Four terminals of a breaker each clamp one cable. This part is drawn forward by a screw and squeezes the conductor against a fixed copper tongue. Distances run forward from the tongue's rear face.

- Tongue: 1.52 mm thick and 11.8 wide, with 0.4 mm ridges on its rear. The conductor lies behind it, up to 9.1 mm across the strands.
- Screw: M6 × 1. Its tip bears on the tongue's front, its thread ends at 15.9, and its flange is held at 16.9. It turns but doesn't travel.
- Torque: 3.5 Nm, about 2,900 N of pull.
- Pocket in the plastic case: 17.5 mm wide, with its rear wall at -11.9. It must stop the part turning.
- A thin plastic shutter rides on the edge that faces the cable. Its two lugs, 2.8 long and 0.9 deep, lie over the part's sides, 4.2 to 7.0 ahead of the clamping face.
- 800,000 a year.

The clamping force runs in a closed loop around tongue and conductor, so the part is a ring, folded from 2.28 mm steel strip in a progressive die.

One layer would give the M6 screw little more than two threads. The strip's ends therefore overlap at the front and are tapped together, which gives 4.6 mm of thread.

The clamping face moves 9.2 mm up to the ridges, just enough for a 9.1 mm conductor, and the ring is 12.5 mm wide inside. Its outside is 17.1 mm in the 17.5 pocket, so the flat sides take the torque after little turn.

Each side carries half the pull. At the notches for the shutter's lugs, 3 mm long and 1 deep, 2.28 × 9.6 mm remain: 1,450 / 21.9 = 66 MPa. The back, taken as a simple beam between the sides with a round conductor on its middle, sees about 985 MPa (2,900 × 12.5 / 4 over 9.2 mm³). Even if stiff corners halved that, it would be more than plain DC01 bears. So the ring has to be case hardened, which also saves the thread from wear, and a torque test on a solid wire has to prove it.

The part in OpenSCAD (millimetres):

```openscad
// Cage. Folded shut, and tapped through both layers.
// x runs forward from the middle of the back's thickness, which lies 10.74 behind
// the tongue's rear face when the cage is fully open; z points toward the cable.

$fn = 96;
eps = 0.01;

SCREW_D = 6;
TONGUE_T = 1.52;
RIDGE_H = 0.4;
CAGE_T = 2.28;
CAGE_R = 1.2;
CAGE_W = 10.6;
CAGE_HALF = 6.25;
CAGE_TRAVEL = 9.2;
LUG_U = 5.2;
LUG_W = 3;
LUG_H = 1;
CAGE_SIDE = CAGE_HALF + CAGE_T / 2;
CAGE_FRONT = CAGE_TRAVEL + 2 * RIDGE_H + TONGUE_T + CAGE_T;
CAGE_LAP = CAGE_FRONT + CAGE_T + 0.05;
CAGE_LINE = [
    [CAGE_FRONT, CAGE_HALF - CAGE_R + 0.3],
    [CAGE_FRONT, -CAGE_SIDE],
    [0, -CAGE_SIDE],
    [0, CAGE_SIDE],
    [CAGE_LAP, CAGE_SIDE],
    [CAGE_LAP, -5.3]
];

function polar(r, angle, centre = [0, 0]) = centre + r * [cos(angle), sin(angle)];

function heading(a, b) = atan2(b[1] - a[1], b[0] - a[0]);

function turn_at(a, b, c) = (heading(b, c) - heading(a, b) + 540) % 360 - 180;

// The arc of one bend, on the left (side = 1) or right (side = -1) of the strip.
function bend(a, b, c, t, r, side) =
    let (
        way = heading(a, b),
        turn = turn_at(a, b, c),
        s = sign(turn),
        centre = polar((r + t / 2) / cos(turn / 2), way + turn / 2 + 90 * s, b),
        radius = r + (side * s < 0 ? t : 0),
        steps = ceil($fn * abs(turn) / 360)
    )
    [for (k = [0:steps]) polar(radius, way - 90 * s + turn * k / steps, centre)];

// One edge of the strip, from end to end.
function edge(line, t, r, side) =
    let (n = len(line))
    [
        polar(t / 2, heading(line[0], line[1]) + 90 * side, line[0]),
        for (i = [1:n - 2])
            each bend(line[i - 1], line[i], line[i + 1], t, r, side),
        polar(t / 2, heading(line[n - 2], line[n - 1]) + 90 * side, line[n - 1])
    ];

// The edge-on face of a strip t thick along a middle line, with inner bend radius r.
module band(line, t, r) {
    left = edge(line, t, r, 1);
    right = edge(line, t, r, -1);
    polygon(concat(left, [for (i = [len(right) - 1:-1:0]) right[i]]));
}

module cage() {
    difference() {
        translate([0, 0, -CAGE_W / 2])
            linear_extrude(CAGE_W)
                band(CAGE_LINE, CAGE_T, CAGE_R);

        translate([5, 0, 0])
            rotate([0, 90, 0])
                cylinder(d = SCREW_D, h = 20);

        translate([LUG_U, -10, CAGE_W / 2 - LUG_H])
            cube([LUG_W, 20, LUG_H + eps]);
    }
}

cage();
```
